A robot's elbow turns in a fork, and this is the fork's undriven side: it joins the forearm's block to a ball bearing on the elbow drum, under about 120 N across the axis. From the elbow's axis and the fork's inner plane, the bearing is 21 × 4 mm and starts at that plane; the block is 18 mm wide, reaches from 35 to 77 mm out, stands 1 mm past the plane, and has M4 threads at 50 and 62 mm. The other side of the fork already fixes the block, whose threads may be 0.2 mm out of place here, and the bearing must not be forced. The drum is 66 mm across, and 100 cheeks are needed a year for indoor robots.

The bearing has to decide where this cheek sits, or the fork would strain it. So the cheek gets no dowels. Its two screws pass through 4.5 mm holes, and the step that takes the block begins 0.3 mm short of it.

I mill it from 6 mm of 6061. The outline wraps a 32 mm radius round the axis, just inside the drum's edge, and an 11 mm radius round the far end of the block. The step is 1 mm deep and leaves 5 mm under the screw heads.

The bearing's seat is 21.02 mm wide and 4 mm deep, a slip fit for bonding, so the ring is not pinched. A 19 mm hole goes on through and leaves a lip 2 mm thick as the bearing's stop.

CAD program (CadQuery, mm):

```python
"""Elbow idle cheek."""

import math
import cadquery as cq

CLEAR = {2: 2.4, 2.5: 2.9, 3: 3.4, 4: 4.5, 5: 5.5, 6: 6.6, 8: 9}
LEAD_IN = 0.5
IDLE_BEARING = (15, 21, 4)
IDLE_SEAT = 21.02
BOLT = 4
CHEEK = 6
REBATE = 1
REBATE_PLAY = 0.3  # a cheek's step stands clear of the block, so that its dowels or its bearing alone place it
ELBOW_BLOCK, ELBOW_SCREWS, ELBOW_DOWELS = (-9, 9, 35, 77), [(0, z) for z in (50, 62)], [(0, z) for z in (41, 71)]

# The outline: two round ends and their common tangents
big_r, small_r = 32, 11
end_y = ELBOW_DOWELS[-1][1]
a = math.asin((big_r - small_r) / end_y)
big_x, big_y = big_r * math.cos(a), big_r * math.sin(a)
small_x, small_y = small_r * math.cos(a), end_y + small_r * math.sin(a)

plate = (
    cq.Workplane("XY")
    .moveTo(big_x, big_y)
    .lineTo(small_x, small_y)
    .threePointArc((0, end_y + small_r), (-small_x, small_y))
    .lineTo(-big_x, big_y)
    .threePointArc((0, -big_r), (big_x, big_y))
    .close()
    .extrude(-CHEEK)
)

# The rebate for the block
rebate = cq.Workplane("XY", origin=(0, ELBOW_BLOCK[2] - REBATE_PLAY, -REBATE)).box(
    100, 60, REBATE, centered=(True, False, False)
)

# Screw holes, then the bearing's seat with a lead-in
result = (
    plate.cut(rebate)
    .pushPoints(ELBOW_SCREWS)
    .hole(CLEAR[BOLT])
    .pushPoints([(0, 0)])
    .cboreHole(IDLE_BEARING[1] - 2, IDLE_SEAT, IDLE_BEARING[2])
    .faces(">Z")
    .edges("%CIRCLE")
    .edges(cq.selectors.RadiusNthSelector(0))
    .chamfer(LEAD_IN)
)
```
